Behind a chip conveyor's inlet a painted deck covers the tail wheels. Stray chips and coolant that land near its front must slide into the inlet and not onto the chains. That is this piece's job.

It lies on the deck's front lip, which is 160 mm wide and 24 long. The lip starts at y 94.8, z 126.2 and falls at 22° towards the inlet (y from the trough's tail, z from its underside). On both sides are rims whose upper faces start 110.7 mm from the centre at z 135 and fall inwards at 40°, down to z 100.3. Chips must not slip between piece and rim.

The main fall of chips begins at y 170 and should stay clear. Scraper blades pass underneath, with their edges at up to z 97.

Steel chips scour the surface all day, wet with coolant. There is no other load. One goes into each of 300 conveyors a year.

Sliding chips would soon scrape paint off this surface, and bare mild steel would then rust in the coolant. So it is 304 stainless, 2 mm thick and left bright. The shape is a flat trapezoid, laser-cut and deburred.

The rims set its sides. On the 22° slope the space between them shrinks from 200 mm at the deck's edge to 140 mm at the front. The plate has those widths, so it rests against both rims and leaves no gap for chips.

Its length of 68 mm brings the front edge to y 158 and z 100.7. That is just above the rims' lower edges, 3.7 mm over the blades and 12 mm short of the main fall. At 85 mm long it would end at z 94.3, in the blades' path.

The first 24 mm lie on the deck's lip and are spot welded to it, and the rest reaches out over the inlet.

The model, in CadQuery:

```python
"""Tail deflector, drawn flat. Its origin is the middle of the rear edge, on the underside; Y runs down the slope and Z points out of the upper face."""

from math import cos, radians, sin, tan
import cadquery as cq

WIDTH = 230
WALL, SHEET = 3, 2  # thickness of the trough's walls, and of this plate, the deck and the rims
HALF = WIDTH / 2
INSIDE = HALF - WALL
TAIL_TOP = 135
RIM_ANGLE = 40
RIM_X = INSIDE - SHEET * sin(radians(RIM_ANGLE))
DECK_ANGLE, DECK_LENGTH = 5.5, 92
DEFLECTOR_ANGLE, DEFLECTOR_LENGTH = 22, 68


def step(point, heading, length):
    return (point[0] + length * cos(radians(heading)), point[1] + length * sin(radians(heading)))


def between_rims(z):
    """Half the width between the rims at a height."""
    return RIM_X - (TAIL_TOP - z) / tan(radians(RIM_ANGLE))


DECK_START = (WALL + SHEET * sin(radians(DECK_ANGLE)), TAIL_TOP)
DECK_EDGE = step(DECK_START, -DECK_ANGLE, DECK_LENGTH)

rear, front = between_rims(DECK_EDGE[1]), between_rims(step(DECK_EDGE, -DEFLECTOR_ANGLE, DEFLECTOR_LENGTH)[1])

result = (
    cq.Workplane("XY")
    .polyline([(-rear, 0), (rear, 0), (front, DEFLECTOR_LENGTH), (-front, DEFLECTOR_LENGTH)])
    .close()
    .extrude(SHEET)
)
```
